Forearm structure of a small robot, between elbow and wrist. Datum: the wrist axis where it crosses the forearm's roll axis; distances run back, sideways from the middle.

1. Roll drive: 58 mm flange seated 105.5 mm back, six M2.5 on a 52 circle; its 46 mm motor reaches forward to 72.5. The elbow starts at 130.
2. The wrist, 48 mm wide with a swing radius of 45, turns 240 degrees. Inside a 57 mm circle its sides are open, as far in as 18.2 mm out on the right and 20 on the left.
3. Right side: 44 mm gear, seated 25 mm out, six M2 on a 39 circle; its 33 mm output faces the wrist.
4. Left side: 32 mm bearing, 5.5 mm long under a flange that seats 31 mm out.
5. Belt motor: parallel to the wrist axis, 61 mm from it, back and 14 degrees down; 33 mm flange seated 28 mm out on the right, two M2 on a 28 circle, adjustable 1 mm either way. Its 23.4 mm body reaches 10.5 mm past the middle.
6. Cables arrive along the roll axis and leave to the left, and upward to a 40 x 32 mm connector plate (four M2, 22 x 26.4 mm apart), centred 64.5 back and 41.5 up, facing 36 degrees toward the wrist.
7. Peak loads: 9.9 N m bending, 8.3 N m twist.
8. 200 a year.
9. Wrist stops: two hardened dowels, 5 x 10 mm, in the left cheek on a radius of 23, 130 N each. An 8 mm sleeve on a screw in the wrist meets them one degree past each end of its turn; that screw goes in through the cheek.
10. On the left, round the bearing and 31 mm out, lies a nylon tray for the wrist's leads, 55 mm across with a tail to 51.5 back: two M2, and a third for a cable tie.
11. Two protective earth lugs, M3, on bare faces on the left, 58 and 68 back and 26.5 down.
12. Four nylon covers, 1.8 mm thick with 0.7 mm of play, held by eight M2 in the rims.

Fork, barrel and motor seat in one hollow piece keep the axes true to each other. Milled from solid, most of the block would become chips, so I sand cast it in A356, with one core for the fork and one for the inside.

The barrel is 66 mm across, which leaves 4 mm round the roll drive's seat, and ends 0.7 mm short of the elbow. The roll drive's tapped holes lie deep in it, so they run right through and a long tap cannot bottom.

The fork opens 51 mm, 1.5 mm beside the wrist on each side, and is relieved to a radius of 46.5. Its cheeks are 7.5 mm thick. The wrist gear sits on a boss 4 mm thick, which stands 4.5 mm into the fork, in the wrist's open side. The left cheek is milled down by 2 mm, so the bearing's 5.5 mm body fills it exactly. Both wrist seats are bored from the gear's side, to keep them in line.

The belt motor's pockets are slots, 2 mm longer than wide, for its adjustment. A window in the left side lets the cables out, and a slanted opening on top takes the connector plate.

The model, in build123d:

```python
"""Forearm. The origin lies on the elbow's axis, 165 behind the brief's datum: x runs to the right, y back and z up, and the wrist's axis is at y = -165."""

import math
from collections import namedtuple
from functools import cache
from build123d import *

FOREARM_LENGTH = 165
POSE = dict(S=4, L=23, U=13, R=0, B=10, T=0)
LIMITS = dict(S=(-170, 170), L=(-85, 90), U=(-50, 90), R=(-140, 140), B=(-30, 210), T=(-360, 360))
PITCH = {1.6: 0.35, 2: 0.4, 2.5: 0.45, 3: 0.5, 4: 0.7, 5: 0.8, 6: 1}
PIN_FIT = 0.02
PILOT_FIT = 0.01
RING_BOND = 0.02
LEAD_IN = 0.4
DRILL_POINT, REAM_STOCK, REAM_STOP = 0.18, 0.2, 0.6  # a 140 degree point, in diameters; what a reamer takes, and how far the drill goes past it
STOCK = 1.6  # left on a casting's machined faces
RIGHT = (1, 0, 0)
LEFT = (-1, 0, 0)
BACK = (0, 1, 0)
Drilled = namedtuple("Drilled", "at d depth tap thread sink ream flat through", defaults=(0, 0, 0, False, False, True))


def facing(way, x=0, y=0, z=0):
    """A place whose z points that way; its x lies along y if that way is across the arm, else along x."""
    return Location(Plane((x, y, z), x_dir=BACK if way in (RIGHT, LEFT) else RIGHT, z_dir=way))


def bolt_circle(place, pcd, count, first=0, z=0):
    return [place * Rot(0, 0, first + 360 * k / count) * Pos(pcd / 2, 0, z) for k in range(count)]


def shifted(places, z):
    return [p * Pos(0, 0, z) for p in places]


def tangents(circles, inset=0):
    """For each circle (x, y, r) of an outline: centre, radius, the normal at which the outline meets it, and its turn."""
    ways = []
    for (x0, y0, r0), (x1, y1, r1) in zip(circles, circles[1:] + circles[:1]):
        ways.append(math.atan2(y1 - y0, x1 - x0) - math.acos((r0 - r1) / math.hypot(x1 - x0, y1 - y0)))
    arcs = []
    for (x, y, r), a, b in zip(circles, ways[-1:] + ways, ways):
        turn = (b - a) % math.tau if r > 0 else -((a - b) % math.tau)
        short = max(0.4 + inset - r, 0) if r > 0 < inset else 0  # a corner that the inset would swallow keeps a small radius
        back = short and short / math.cos(turn / 2)
        arcs.append((x - back * math.cos(a + turn / 2), y - back * math.sin(a + turn / 2), r - inset + short, a, turn))
    return arcs


def outline(circles, inset=0):
    """The wire that a belt takes anticlockwise round circles (x, y, r); a negative r bends it inward."""
    arcs = [[(x + r * math.cos(a + turn * f), y + r * math.sin(a + turn * f), 0) for f in (0, 0.5, 1)] for x, y, r, a, turn in tangents(circles, inset)]
    return Wire([e for arc, following in zip(arcs, arcs[1:] + arcs[:1]) for e in (Edge.make_three_point_arc(*arc), Edge.make_line(arc[2], following[0]))])


def rounded(x0, x1, y0, y1, r):
    return [(x0 + r, y0 + r, r), (x1 - r, y0 + r, r), (x1 - r, y1 - r, r), (x0 + r, y1 - r, r)]


def on_rim(circles, y, z, x):
    """The place on a side outline nearest to (y, z), at x, pointing outward."""
    wire = outline(circles)
    spot = wire.closest_points(Vector(y, z, 0))[0]
    way = wire.tangent_at(spot)
    return Location(Plane((x, spot.X, spot.Y), x_dir=RIGHT, z_dir=(0, way.Y, -way.X)))


def prism(circles, z0, z1, inset=0, plane=Plane.XY):
    return Solid.extrude(Face(plane.offset(z0) * outline(circles, inset)), plane.z_dir * (z1 - z0))


def drafted(circles, levels, plane=Plane.XY):
    """An outline drawn through levels (height, inset), with straight flanks."""
    return Solid.make_loft([plane.offset(z) * outline(circles, inset) for z, inset in levels], ruled=True)


def block(x0, x1, y0, y1, z0, z1):
    return Solid.make_box(abs(x1 - x0), abs(y1 - y0), abs(z1 - z0), Plane((min(x0, x1), min(y0, y1), min(z0, z1))))


def rod(d, z0, z1, place=Location()):
    return Solid.make_cylinder(d / 2, abs(z1 - z0), Plane.XY.offset(min(z0, z1))).moved(place)


def chamfered(profile):
    """A lathe profile of corners (d, z) or (d, z, chamfer), as points (r, z)."""
    corners, points = [Vector(p[0] / 2, p[1]) for p in profile], []
    for k, p in enumerate(profile):
        beside = (corners[k - 1], corners[(k + 1) % len(profile)])
        points += [corners[k] + (q - corners[k]).normalized() * p[2] for q in beside] if len(p) > 2 else [corners[k]]
    return [(p.X, p.Y) for p in points]


def around(r, angle, z=0):
    return Rot(0, 0, angle) * Pos(r, 0, z)


def turned(profile, place=Location()):
    section = Face(Wire.make_polygon([(r, 0, z) for r, z in chamfered(profile)]))
    return Solid.revolve(section, 360, Axis.Z).moved(place)


def seat(d, depth, place):
    """What a bored seat with its lead-in takes away, below a place."""
    return turned([(0, -depth), (d, -depth), (d, -LEAD_IN), (d + 2 * LEAD_IN, 0), (0, 0)], place)


def cut(*shapes):
    add(list(shapes), mode=Mode.SUBTRACT)


def bore(seats):
    """Cuts seats: place, diameter, depth, and whether it is a fit with a lead-in."""
    cut(*(seat(d, depth, place) if lead else rod(d, -depth, 0, place) for place, d, depth, lead in seats))


def tapped(places, m, thread, through=False):
    return [Drilled(p, round(m - PITCH[m], 2), thread if through else thread + 1.6 * PITCH[m], m, thread, through=through) for p in places]


def plain(places, d, depth):
    return [Drilled(p, d, depth) for p in places]


def reamed(places, d, depth, through=False):
    return [Drilled(p, d, depth, ream=True, through=through) for p in places]


def drill_size(h):
    return round(h.d - REAM_STOCK, 1) if h.ream else h.d


def drill(holes):
    """Cuts holes into the piece that is being built; each place is a mouth and points out of the metal."""
    tools = []
    for h in holes:
        mouth = h.sink or h.tap or h.d
        side = [(0, 0.6), (mouth, 0.6)]
        side += [(mouth, 0), (h.d, (h.d - mouth) / 2)] if h.sink else []
        if h.tap:
            side += [(h.tap, -h.thread - 0.3), (0, -h.thread - 0.3)] if h.through else [(h.tap, -h.thread), (h.d, -h.thread)]
        if not h.through:
            d, depth = drill_size(h), h.depth + REAM_STOP * h.ream
            side += [(h.d, -h.depth), (d, -h.depth)] * h.ream + [(d, -depth), (0, -depth - (0 if h.flat else DRILL_POINT * d))]
        elif not h.tap:
            side += [(h.d, -h.depth - 0.3), (0, -h.depth - 0.3)]
        tools.append(turned(side, h.at))
    cut(*tools)


TIE_THICK = 0.9
Tie = namedtuple("Tie", "wide high m reach")  # the room in its loop; the screw in its eye, and how far the loop's middle lies from it
LEAD_TIE = Tie(2.8, 6, 2, 6.5)
Gear = namedtuple("Gear", "size d pcd m screws ring length pitch_d out_d out_pcd out_m out_screws pilot spigot wave_from wave_to boss")
GEAR_11 = Gear(11, d=58, pcd=52, m=2.5, screws=6, ring=12.5, length=19.5, pitch_d=28, out_d=41, out_pcd=35, out_m=2.5, out_screws=6, pilot=30, spigot=45, wave_from=11, wave_to=15.7, boss=26)
GEAR_8 = Gear(8, d=44, pcd=39, m=2, screws=6, ring=9.5, length=15, pitch_d=20.3, out_d=33, out_pcd=27.5, out_m=2, out_screws=6, pilot=22, spigot=33, wave_from=8.6, wave_to=12.6, boss=14)
GEAR_5 = Gear(5, d=33, pcd=28, m=2, screws=4, ring=8.5, length=13, pitch_d=12.8, out_d=22.5, out_pcd=18.4, out_m=2, out_screws=4, pilot=14, spigot=23, wave_from=6.6, wave_to=10.6, boss=11.2)
Motor = namedtuple("Motor", "d gap_d bore slots poles top stack ends housing")
MOTOR_40 = Motor(d=40, gap_d=25.5, bore=17, slots=12, poles=14, top=-7.5, stack=8, ends=3.6, housing=46)
MOTOR_20 = Motor(d=20, gap_d=10.6, bore=4, slots=6, poles=8, top=-6, stack=12, ends=2.4, housing=23.4)
HOUSING_PLAY = 0.6
FRAME_FLANGE = 4
SMALL_FLANGE = 3
SMALL_SLOT = 2
SMALL_CAP_END = -41.5
BEND_BEARING = (20, 32, 7)


def mounting_places(gear, place=Location(), z=0):
    return bolt_circle(place, gear.pcd, gear.screws, 180 / gear.screws * (gear is GEAR_5), z)


def slot_places(place=Location(), z=0):
    """The belt motor's two screws; its flange has slots there, on which it slides to tighten the belt."""
    return [place * Pos(0, s * GEAR_5.pcd / 2, z) for s in (1, -1)]


def sliding_outline(d):
    return [(s * SMALL_SLOT / 2, 0, d / 2) for s in (-1, 1)]


INPUT_CAP = 2.5
SEAT_RING = 8
SEAT_BORED = SEAT_RING + 0.2
OVERRUN = 1
LUG_LAND = [(0, 0, 4), (8, 0, 4)]
COVER_WALL = 1.8
COVER_PLAY = 0.7
ROLL_FACE = -36
R_DRIVE = facing(BACK, 0, ROLL_FACE - GEAR_11.length) * Rot(0, 0, 90)
BEND_Y = -FOREARM_LENGTH
FOREARM_SIDE = [(BEND_Y, 0, 31), (-114, -5, 30), (-79, -21, 14), (-81, 0, 32), (-79, 21, 14), (-114, 5, 30)]
FORK_HALF, FORK_OUT, FOREARM_CROWN, FORK_ROOM_R, FORK_THROAT = 25.5, 33, 0.8, 46.5, -127
BARREL_D, BARREL_BACK, BARREL_FRONT = 66, -35.7, -69
BARREL_THREAD = 9.6  # the roll gear's holes lie deep in the barrel, and run through into the hollow, so that their long tap cannot bottom
BEND_SEAT, BEND_BOSS, MOTOR_PAD, BELT_SPAN, BELT_SLOPE, SPOT_FACE = 25, 21, 28, 60.95, -14, 0.3
B_GEAR = facing(LEFT, BEND_SEAT + GEAR_8.ring, BEND_Y)
BELT_LINE = facing(RIGHT, 0, BEND_Y) * Rot(0, 0, BELT_SLOPE)
B_DRIVE = BELT_LINE * Pos(BELT_SPAN, 0, MOTOR_PAD + SMALL_FLANGE)
FOREARM_ROOM = [(-106, -18.5, 10), (-72.5, -23.5, 5), (-72.5, 23.5, 5), (-108, 20.5, 8)]
FOREARM_WINDOW = rounded(-113, -72, -22, 22, 8)
PORT_TILT = 36
PORT = Pos(0, -100.5, 41.5) * Rot(PORT_TILT, 0, 0)  # the user's connections: z points out of the plate
PORT_RIM = [(-13, -9, 9), (0, -4, 14.5), (13, -9, 9), (13, 9, 9), (0, 4, 14.5), (-13, 9, 9)]
PORT_HOLE = rounded(-17, 17, -10, 10, 4)
PORT_LAND = rounded(-30, 30, -16.5, 25, 4)
PORT_SCREWS = [PORT * Pos(x, y, 0) for x, y in ((-11, -13.2), (11, -13.2), (-11, 13.2), (11, 13.2))]
PAD_DEEP, PAD_D, PAD_TAIL = 2, 59, rounded(10, 52.5, -23.5, 23.5, 5)
LEFT_FACE = facing(LEFT, -FORK_OUT, BEND_Y)
TRAY = LEFT_FACE * Pos(0, 0, -PAD_DEEP)  # its x points back and its y down
TRAY_FLOOR = 2.4
TRAY_SCREWS = [Pos(u, v, TRAY_FLOOR) for u, v in ((25, -18), (47, 17))]
WELL_R = 26.4
COIL_ENTRY = 57
COIL_TIE = 13.5
COIL_MOUTH = around(WELL_R - 1.1, COIL_ENTRY)  # where the wrist's leads enter their coil in the tray, along this place's own y
LEAD_TIE_AT = COIL_MOUTH * Pos(LEAD_TIE.reach, -COIL_TIE, TRAY_FLOOR - TIE_THICK) * Rot(0, 0, 180)  # the screw of the tie that holds those leads
FOREARM_LUGS = [facing(LEFT, SPOT_FACE - FORK_OUT, y, -26.5) * Rot(0, 0, -90) for y in (-97, -107)]  # where the harness's earth wire ends, and the wrist's begins
BEND_STOP_R, BEND_STOP_TURN, BEND_STOP_PIN, STOP_SLEEVE, STOP_ACCESS_D = 23, 42, (5, 10), 8, 8.5
BEND_STOP_GAP = OVERRUN + 2 * math.degrees(math.asin((STOP_SLEEVE + BEND_STOP_PIN[0]) / 4 / BEND_STOP_R))
BEND_STOPS = [TRAY * around(BEND_STOP_R, BEND_STOP_TURN + end + s * BEND_STOP_GAP) for end, s in zip(LIMITS["B"], (-1, 1))]
STOP_ACCESS = TRAY * around(BEND_STOP_R, BEND_STOP_TURN + POSE["B"])
MOTOR_SEAT = BELT_LINE * Pos(BELT_SPAN, 0, 0)
MOTOR_POCKETS = [(GEAR_5.d + 1, MOTOR_PAD, FORK_OUT), (MOTOR_20.housing + HOUSING_PLAY, MOTOR_PAD + SMALL_FLANGE + SMALL_CAP_END - 1, MOTOR_PAD)]
RIM_NOTCH, RIM_NOTCH_AT = rounded(-8, 8, -28, -6, 6.5), MOTOR_SEAT * Rot(0, 0, -BELT_SLOPE)  # the motor's pocket opens through the rim below it, under the cover


def forearm_cover_screws(side, half):
    return [on_rim(FOREARM_SIDE, y, half * 36, side * (FORK_HALF + 4)) for y in (-136, -86)]


@cache
def forearm_skin():
    inset = COVER_WALL + COVER_PLAY
    with BuildPart() as skin:
        add(drafted(FOREARM_SIDE, [(-FORK_HALF, 0), (0, -FOREARM_CROWN), (FORK_HALF, 0)], Plane.YZ))
        add([drafted(FOREARM_SIDE, [(s * FORK_HALF, inset), (s * FORK_OUT, inset + 0.25)], Plane.YZ) for s in (1, -1)])
        add(rod(BARREL_D, BARREL_FRONT, BARREL_BACK, facing(BACK)))
        add((drafted(PORT_RIM, [(-26, 0), (0, 0)]).moved(PORT)) & block(-FORK_HALF, FORK_HALF, -140, -60, 20, 70))
    return skin.part


def fork_gap():
    """The wrist swings in here."""
    axis = facing(RIGHT, 0, BEND_Y)
    gap = rod(2 * FORK_ROOM_R, -FORK_HALF, FORK_HALF, axis) + block(-FORK_HALF, FORK_HALF, -215, FORK_THROAT, -FORK_ROOM_R, FORK_ROOM_R)
    return gap - turned([(0, BEND_BOSS), (GEAR_8.d + 2, BEND_BOSS), (GEAR_8.d + 7, FORK_HALF), (0, FORK_HALF)], axis)  # the boss under the gear


@cache
def forearm_room():
    floor = R_DRIVE.position.Y - FRAME_FLANGE
    ring, mouth = MOTOR_40.housing + HOUSING_PLAY - 2 * STOCK, GEAR_11.d - 2 * STOCK
    with BuildPart() as room:
        add(prism(FOREARM_ROOM, -24, 24, plane=Plane.YZ) & prism(FOREARM_SIDE, -24, 24, COVER_WALL + COVER_PLAY + 3, Plane.YZ))
        add(prism(FOREARM_ROOM, -18, 18, plane=Plane.YZ))
        cut(rod(2 * FORK_ROOM_R + 7, -30, 30, facing(RIGHT, 0, BEND_Y)))
        add(turned([(0, floor - 12), (ring, floor - 12), (ring, floor + STOCK), (mouth, floor + STOCK), (mouth, BARREL_BACK + 15), (0, BARREL_BACK + 15)], facing(BACK)))
        add(prism(FOREARM_WINDOW, -FORK_OUT - 12, -20, plane=Plane.YZ))
        add(prism(PORT_HOLE, -22, 12).moved(PORT))
    return room.part


def forearm_seats():
    depth = BARREL_BACK - R_DRIVE.position.Y + FRAME_FLANGE
    right = facing(RIGHT, FORK_OUT, BEND_Y)
    return [(facing(BACK, 0, BARREL_BACK), GEAR_11.d, depth, True), (facing(BACK, 0, BARREL_BACK - depth), MOTOR_40.housing + HOUSING_PLAY, SEAT_BORED, False),
            (right, GEAR_8.d + PILOT_FIT, FORK_OUT - BEND_SEAT, True), (right * Pos(0, 0, BEND_SEAT - FORK_OUT), GEAR_8.out_d + 1, BEND_SEAT - BEND_BOSS + 0.2, False),
            (LEFT_FACE, PAD_D, PAD_DEEP, False), (TRAY, BEND_BEARING[1] + RING_BOND, FORK_OUT - FORK_HALF, True)]


def forearm_holes():
    rim, cheek = [p for side in (1, -1) for half in (1, -1) for p in forearm_cover_screws(side, half)], FORK_OUT - FORK_HALF - PAD_DEEP
    front, back, tie = (TRAY * Pos(p.position.X, p.position.Y) for p in (*TRAY_SCREWS, LEAD_TIE_AT))
    return (tapped(mounting_places(GEAR_11, R_DRIVE, -FRAME_FLANGE), 2.5, BARREL_THREAD, True) + tapped(shifted(bend_gear_screws(), -INPUT_CAP - GEAR_8.ring), 2, BEND_SEAT - BEND_BOSS, True)
            + tapped(slot_places(B_DRIVE, -SMALL_FLANGE), 2, 5) + tapped([*PORT_SCREWS, back], 2, 4.5) + tapped(shifted(rim, -COVER_WALL - COVER_PLAY), 2, 4.5)
            + tapped([front, tie], 2, cheek, True) + tapped(FOREARM_LUGS, 3, 5.5) + reamed(BEND_STOPS, BEND_STOP_PIN[0] - PIN_FIT, cheek, True) + plain([STOP_ACCESS], STOP_ACCESS_D, cheek))


def bend_gear_screws():
    return [p * Rot(180, 0, 0) for p in mounting_places(GEAR_8, B_GEAR * Rot(0, 0, -BELT_SLOPE), -INPUT_CAP)]


with BuildPart() as forearm:
    add(forearm_skin())
    cut(fork_gap(), forearm_room(), prism(PORT_LAND, 0, 6).moved(PORT))
    bore(forearm_seats())
    cut(prism(PAD_TAIL, 0, PAD_DEEP).moved(TRAY), *(prism(LUG_LAND, 0, SPOT_FACE).moved(p) for p in FOREARM_LUGS))
    cut(*(prism(sliding_outline(d), z0, z1).moved(MOTOR_SEAT) for d, z0, z1 in MOTOR_POCKETS))
    cut(prism(RIM_NOTCH, MOTOR_PAD, FORK_OUT).moved(RIM_NOTCH_AT))
    drill(forearm_holes())

result = forearm.part
```
